An air valve sits on a robot's elbow housing. Its hoses run on to loops that swing with the arm. Something must clamp them beside the valve, so that no fitting carries a loop.

Requirements, from the midpoint between two M6 threads, 40 mm apart, in a flat seat of 62 × 36 mm:

- The valve's side is 26 mm away, parallel to the line of the threads. Its fittings end 46 mm above the seat.
- Two P-clips lie on the valve's side, 140 mm above the seat, with their bundles upright. The conduit's centre is 16 mm to one side along the thread line, the hoses' centre 18 mm to the other.
- Each clip has an M6 screw and nut, 20.5 mm (conduit) and 16 mm (hoses) outward of its bundle.
- The loops pull with up to 50 N, in any direction.
- Splash water; 1,500 pieces a year.

Both clips hang on one upright plate, and two screws hold it to the housing, so an angle is enough. It is laser cut from 4 mm DC01, bent once and zinc plated against splash.

The foot is 36 mm long and turns away from the valve. Its holes lie 22 mm from the leg's outer face, which keeps the screw heads clear of the bend and leaves 4 mm between leg and valve. The leg is 150 mm high, 10 mm past the clip screws. Those fall at +36.5 and −34 mm, so the plate is 90 mm wide, with 5 mm of metal beside the outermost hole.

50 N at the clips, 132 mm above the bend, gives 6.6 Nm. Over 90 × 4²/6 = 240 mm³ that is 28 MPa, and the clips move by about 0.5 mm: 0.4 mm from the leg, the rest from the bend and the foot. The inner bend radius equals the sheet's thickness, and the free corners are rounded by 3 mm.

The model, in build123d:

```python
"""Hose bracket.

The origin lies in the seat's plane on the leg's outer face, 22 mm from the midpoint between the threads toward the valve.
x runs along the line of the threads toward the conduit, y away from the valve, z out of the seat.
"""

import math
from collections import namedtuple
from build123d import *

Bolts = namedtuple("Bolts", "d length spots")
CLEAR = {3: 3.4, 4: 4.5, 5: 5.5, 6: 6.6, 8: 9, 10: 11, 12: 13.5, 16: 17.5}


def facing(origin, normal, x_dir):
    return Plane(origin, x_dir=x_dir, z_dir=normal).location


def right(y, x=0, z=0):
    """A face that looks along -y; its sketch has (x, z)."""
    return facing((x, y, z), (0, -1, 0), (1, 0, 0))


def point(at, x=0, y=0, z=0):
    return [round(v, 3) for v in (at * Pos(x, y, z)).position]


def polar(r, angle, x=0, y=0):
    return x + r * math.cos(math.radians(angle)), y + r * math.sin(math.radians(angle))


def grid(xs, ys):
    return tuple((x, y) for x in xs for y in ys)


def disc(d, x=0, y=0):
    return [(x, y, d / 2)]


ANGLE_SHEET = 4
ANGLE_WIDTH = 90
ANGLE_FOOT = 36
ANGLE_LENGTH = 150
ANGLE_BOLTS = Bolts(6, 16, grid([-20, 20], [22]))
ANGLE_CLIPS = {"conduit": facing((16, 0, ANGLE_LENGTH - 10), (0, -1, 0), (0, 0, -1)), "hose": facing((-18, 0, ANGLE_LENGTH - 10), (0, -1, 0), (0, 0, 1))}
BRACKET_CORNER = 3
CLIP_BORE = {"base": 25, "frame": 14, "loop": 21, "arm": 18, "conduit": 21, "hose": 12}


def clip_screw(bore):
    """Where a P-clip's screw stands beside the bundle."""
    return 0, bore / 2 + 10


def corners(outline):
    """Start, middle and end of each arc of an outline."""
    normals = [math.degrees(math.atan2(b[1] - a[1], b[0] - a[0]) - math.acos((a[2] - b[2]) / math.dist(a[:2], b[:2])))
               for a, b in zip(outline, outline[1:] + outline[:1])]
    arcs = []
    for (x, y, r), before, after in zip(outline, normals[-1:] + normals, normals):
        turn = (after - before) % 360 if r > 0 else -((before - after) % 360)
        arcs.append([polar(r, before + turn * share, x, y) for share in (0, 0.5, 1)])
    return arcs


def sketch_of(outline, at=Pos()):
    if len(outline) == 1:
        edges = [Edge.make_circle(outline[0][2], Plane((*outline[0][:2], 0)))]
    else:
        arcs = corners(outline)
        edges = [edge for arc, following in zip(arcs, arcs[1:] + arcs[:1]) for edge in (Edge.make_three_point_arc(*arc), Edge.make_line(arc[2], following[0]))]
    return Face(Wire(edges)).moved(at)


def screw_holes(bolts, x=0, y=0):
    return [disc(CLEAR[bolts.d], x + u, y + v) for u, v in bolts.spots]


def angle_clip_holes():
    """(x, z) of the clips' screws in the hose bracket."""
    return [point(at, *clip_screw(CLIP_BORE[size]))[::2] for size, at in ANGLE_CLIPS.items()]


t = ANGLE_SHEET
with BuildPart() as bracket:
    with BuildSketch(Plane.YZ) as side:
        Polygon((0, 0), (ANGLE_FOOT, 0), (ANGLE_FOOT, t), (t, t), (t, ANGLE_LENGTH), (0, ANGLE_LENGTH), align=None)
        fillet(side.vertices().sort_by_distance((0, 0))[0], 2 * t)
        fillet(side.vertices().sort_by_distance((t, t))[0], t)
    extrude(amount=ANGLE_WIDTH / 2, both=True)
    fillet(bracket.edges().filter_by(Axis.Y).group_by(Axis.Z)[-1] + bracket.edges().filter_by(Axis.Z).group_by(Axis.Y)[-1], BRACKET_CORNER)
    extrude([sketch_of(hole) for hole in screw_holes(ANGLE_BOLTS)], amount=t, mode=Mode.SUBTRACT)
    extrude([sketch_of(disc(CLEAR[6], *spot), right(t)) for spot in angle_clip_holes()], amount=t, mode=Mode.SUBTRACT)

result = bracket.part
```
